Thin signal wires run to a camera that tilts back and forth all day, and they must be held at each end so that the movement never reaches their plugs.

- The wires lie in an oval silicone sleeve, 3.2 × 2.0 mm and 3.5 mm long, flat on the mounting surface. The sleeve's middle is 3.5 mm to one side of an M1.4 screw, and it runs at right angles to the line between them.
- The screw's head is 2 mm across.
- At one of the two places the camera's back is 3.9 mm above the surface.
- The sleeve must be squeezed enough to grip, without metal touching a wire.
- Each gimbal takes two; 3,000 a year.

A hook bent from a strip covers the sleeve from one screw. I laser-cut it from 0.3 mm stainless 304, which is springy enough to hold its shape and needs no coating. At 3,000 a year a press tool isn't needed.

The room inside is 3.0 × 1.8 mm, 0.2 mm less than the sleeve each way; that squeeze is the grip. The strip is 3.1 mm wide against a sleeve 3.5 mm long, so silicone stands out 0.2 mm at both ends and the steel's edges can't reach the wires.

The foot is flat under the whole screw head before the first bend begins. The bends have an inside radius of 0.3 mm, one thickness. The free leg stops 0.1 mm above the surface, so that the screw pulls the foot down tight. The hook is 2.1 mm high, which leaves 1.8 mm below the camera.

CAD program (CadQuery, mm):

```python
"""Cable clip. A hook over a sleeve that lies along z; its foot lies on y = 0, with the screw at the origin. Bends have a radius of one thickness."""

import cadquery as cq

SCREW_CLEAR = 1.5
CLIP_T, CLIP_W, CLIP_REACH, CLIP_ROOM, CLIP_GAP = 0.3, 3.1, 3.5, (3, 1.8), 0.1

(wide, high), t = CLIP_ROOM, CLIP_T
near, far = CLIP_REACH - wide / 2, CLIP_REACH + wide / 2  # inner faces of the riser and the leg

# The strip: foot, riser, roof and leg
clip = (
    cq.Workplane("XY")
    .moveTo(-CLIP_W / 2, 0)
    .lineTo(near - 2 * t, 0)
    .tangentArcPoint((2 * t, 2 * t))
    .lineTo(near, high - t)
    .tangentArcPoint((t, t))
    .lineTo(far - t, high)
    .tangentArcPoint((t, -t))
    .lineTo(far, CLIP_GAP)
    .lineTo(far + t, CLIP_GAP)
    .lineTo(far + t, high - t)
    .tangentArcPoint((-2 * t, 2 * t))
    .lineTo(near + t, high + t)
    .tangentArcPoint((-2 * t, -2 * t))
    .lineTo(near - t, 2 * t)
    .tangentArcPoint((-t, -t))
    .lineTo(-CLIP_W / 2, t)
    .close()
    .extrude(CLIP_W / 2, both=True)
)

# The screw hole goes right through the foot
hole = cq.Workplane("XZ").circle(SCREW_CLEAR / 2).extrude(-CLIP_T)

result = clip.cut(hole)
```
